- Bearing for the upright shaft of a vane in an aircraft's air intake. One sits above the housing, one below, for each of two vanes.
- Datum: the shaft's axis. The shaft is steel, 12 mm across, and passes a 13 mm hole in the housing's 2 mm aluminium sheet.
- The sheet has two holes for M5 screws, 26 and 44 mm from the axis in one line. The screws are 30 mm long with their heads inside the air stream; nothing that could work loose may be in there.
- A 24 mm washer on the shaft runs on the outer face.
- The shaft turns by up to 45°, a few times a flight.
- Radial load: up to 1.1 kN, if all forces add up.
- Rain and grit; nobody will grease it.
- 400 a year.

Without grease and with grit about, a plain plastic bearing is the simple answer. Acetal runs dry on steel, takes up little water and doesn't rust.

The block is 20 mm thick. That spreads 1.1 kN over 12 × 20 mm, or 4.6 MPa, which is modest for slow, occasional movement. With the 2 mm sheet the screws' grip is 22 mm, so a 30 mm screw leaves 8 mm for a lock nut. The nut sits outside, where it can't fall into the engine.

The outline is a slot shape, 24 mm wide and 68 long. It leaves almost 6 mm of wall round the bore and matches the washer's diameter. Both screws lie on one side of the shaft, as the housing's holes do.

The bore is 12.3 mm, giving 0.3 mm of play so that two bearings almost half a metre apart don't bind. Blocks are milled from 20 mm sheet, and the bore and screw holes drilled; a laser would melt and taper so thick an edge, and hot acetal gives off formaldehyde. One shape serves all four places.

The model, in CadQuery:

```python
"""Pivot block."""

import cadquery as cq

SCREW_HOLE = 5.5
SHAFT_D = 12
PIVOT_BORE = SHAFT_D + 0.3
PIVOT_T = 20
PIVOT_W = 24
PIVOT_SCREWS = (26, 44)

result = (
    cq.Workplane("XY")
    .center(PIVOT_SCREWS[1] / 2, 0)
    .slot2D(PIVOT_SCREWS[1] + PIVOT_W, PIVOT_W)
    .extrude(PIVOT_T)
    .cut(cq.Workplane("XY").circle(PIVOT_BORE / 2).extrude(PIVOT_T))
    .cut(
        cq.Workplane("XY")
        .pushPoints([(x, 0) for x in PIVOT_SCREWS])
        .circle(SCREW_HOLE / 2)
        .extrude(PIVOT_T)
    )
)
```
